A floor robot's nose rests on a swivelling wheel, and this body joins that wheel to the chassis. Measured from the swivel axis and the floor, the wheel is a barrel 25 mm in diameter, 19 mm at its edges, and 21 mm wide, on a 2 × 28 mm steel axle 8.5 mm behind the axis and 12.5 mm up. A 4 mm steel stem, its lower end at 28 mm, turns in the chassis above. The body sits in a round well 49 mm across, whose flat roof at 36 mm takes the thrust; the belly round it is 10 mm up. It carries up to 7.5 N, swivels without end, meets thresholds of 10 mm head-on and collects hair and damp dust. We need 100,000 a year, and owners should be able to pull the wheel out by hand.

Acetal suits both jobs here: it slides on the chassis roof without grease, and it gives enough for a shallow snap seat. The body is injection moulded.

The axle is pushed up through a neck 2.1 mm wide into a 2 mm seat. The wheel's load presses it further in, so the snap only has to hold the wheel when the robot is lifted. A plain neck 1.6 mm wide would keep an owner from pulling the wheel out by hand: its sides would be solid for 2.6 mm and tied at both ends, so each would have to be crushed by 0.2 mm, and at acetal's yield of about 60 MPa friction alone would then hold the axle with some 180 N. So only a lip 0.5 mm long on both sides of the neck, near each end of the axle, narrows it to 1.9 mm; by the same sum that leaves about 15 N. At the axle's height the wheel's window leaves about 0.25 mm at each side.

An 8 mm boss grips the stem over 8 mm and bears on the roof with its end. Below it, a dome with 1.7 mm walls comes to within about 1.1 mm of the well's side, which leaves hair only a narrow way in. The dome's flat underside is 8 mm above the floor. From 2 mm ahead of the swivel it rises at 20°, so a 10 mm threshold meets a slope before it meets the wheel. Three ribs stand 0.8 mm proud of that slope.

The part in build123d (millimetres):

```python
"""Caster body."""

import math
from build123d import *

RIB = 1.6
DRAFT = 0.6
GEAR_PIN = 2
CASTER_R = 23.2
CASTER_TRAIL = 8.5
CASTER_Z = 8
CASTER_WHEEL = (25, 21, 19)  # diameter, width, diameter at its edges
CASTER_AXLE_L, CASTER_FLAT_R, CASTER_RIBS = 28, 17.8, (-8.8, 0, 8.8)
CASTER_ROOF = 36
STEM_D = 4
STEM_FOOT = 28
ACROSS = Plane.YZ  # sketch (y, z), extrude along +x


def rect(x0, x1, y0, y1, r=0):
    with BuildSketch() as s:
        with Locations(((x0 + x1) / 2, (y0 + y1) / 2)):
            RectangleRounded(abs(x1 - x0), abs(y1 - y0), r) if r else Rectangle(abs(x1 - x0), abs(y1 - y0))
    return s.sketch


def patch(size, at=(0, 0), r=0, grow=0):
    """A rectangle by its size and centre."""
    w, h = size[0] / 2 + grow, size[1] / 2 + grow
    return rect(at[0] - w, at[0] + w, at[1] - h, at[1] + h, r)


def disc(d, at=(0, 0)):
    with BuildSketch() as s:
        with Locations(tuple(at[:2])):
            Circle(d / 2)
    return s.sketch


def discs(d, places):
    return [disc(d, at) for at in places]


def outline(points):
    """A polygon; a third number rounds that corner."""
    with BuildSketch() as s:
        Polygon([p[:2] for p in points], align=None)
        for x, y, r in (p for p in points if len(p) == 3):
            fillet(s.vertices().sort_by_distance((x, y, 0))[0], r)
    return s.sketch


def prism(plans, z0, z1, lean=DRAFT, on=Plane.XY):
    """Sketches extruded from z0 to z1, their sides drafted inward by lean."""
    way, solids = Vector(0, 0, z1 - z0), []
    for face in (f for plan in (plans if isinstance(plans, list) else [plans]) for f in plan.faces()):
        solid = Solid.extrude(Pos(0, 0, z0) * face, way)
        if lean:
            solid = solid.draft([f for f in solid.faces() if abs(f.normal_at().Z) < 0.5], Plane((0, 0, z0), z_dir=way), lean)
        solids.append(on.location * solid)
    return solids


def pad(plans, z0, z1, lean=DRAFT, on=Plane.XY):
    add(prism(plans, z0, z1, lean, on))


def pocket(plans, z0, z1, lean=DRAFT, on=Plane.XY):
    add(prism(plans, z0, z1, lean, on), mode=Mode.SUBTRACT)


def holes(d, places, z0, z1, on=Plane.XY):
    pocket(discs(d, places), z0, z1, 0, on)


def turned(points, at=(0, 0)):
    """A profile of (r, z) revolved about an upright axis."""
    return Pos(*at[:2]) * Rot(0, 0, -90) * Solid.revolve(Plane.XZ.location * outline(points).face(), 360, Axis.Z)


def cut(*solids):
    add(list(solids), mode=Mode.SUBTRACT)


def keep(*solids):
    add(list(solids), mode=Mode.INTERSECT)


def caster_dome(inset):
    front, lean = 2, math.tan(math.radians(20))
    z = CASTER_Z + inset
    with BuildPart() as p:
        add(turned([(0, z), (CASTER_FLAT_R - 0.4 * inset, z), (CASTER_FLAT_R + 19.5 - 0.4 * inset, z + 21), (0, z + 21)], (0, -CASTER_TRAIL + 1)))
        keep(*prism(disc(2 * CASTER_R - 2 * inset), STEM_FOOT + inset / 2, CASTER_Z))
        pocket(outline([(front, z - 1), (front, z), (30, z + (30 - front) * lean), (30, z - 1)]), -30, 30, 0, ACROSS)
    return p.part


axle_z, half, lean = CASTER_WHEEL[0] / 2, CASTER_WHEEL[1] / 2 + 0.3, math.tan(math.radians(20))
window = lambda grow: rect(-half - grow, half + grow, -30, 20) & disc(43.2 + 2 * grow) & disc(43.2 + 2 * grow, (0, -15.6))
slot = lambda grow: patch((CASTER_AXLE_L + 0.6, 3.6), (0, -CASTER_TRAIL), grow=grow)
ramp = prism(outline([(2, 0), (2, CASTER_Z - 0.8), (30, CASTER_Z - 0.8 + 28 * lean), (30, 0)]), -30, 30, 0, ACROSS)
with BuildPart() as room:
    add(caster_dome(1.7))
    cut(*prism(window(RIB + 0.2), CASTER_Z, STEM_FOOT + 1), *prism(slot(RIB), CASTER_Z, axle_z + 3))
with BuildPart() as p:
    add(caster_dome(0))
    for x in CASTER_RIBS:
        end = math.sqrt((CASTER_R - 0.6) ** 2 - x * x)
        add(prism(rect(x - 0.8, x + 0.8, 5, end), STEM_FOOT - 4, CASTER_Z)[0] - ramp)
    cut(room.part)
    pad(disc(STEM_D + 4, (0, 0)), STEM_FOOT - 1, CASTER_ROOF)
    pocket(window(0), CASTER_Z - 1, STEM_FOOT - 1.8)
    pocket(slot(0), CASTER_Z, axle_z - 2.2, 0)
    pocket(disc(GEAR_PIN, (-CASTER_TRAIL, axle_z)) + patch((GEAR_PIN - 0.1, 3), (-CASTER_TRAIL, axle_z - 1.5)), -CASTER_AXLE_L / 2 - 0.3, CASTER_AXLE_L / 2 + 0.3, 0, ACROSS)
    for x0, x1 in ((-CASTER_AXLE_L / 2 - 0.3, -13), (-12.5, 12.5), (13, CASTER_AXLE_L / 2 + 0.3)):  # the neck is opened but for short lips, clear of the axle's chamfers
        pocket(patch((GEAR_PIN + 0.1, 3), (-CASTER_TRAIL, axle_z - 1.5)), x0, x1, 0, ACROSS)
    holes(STEM_D - 0.06, [(0, 0)], STEM_FOOT, CASTER_ROOF)

result = p.part
```
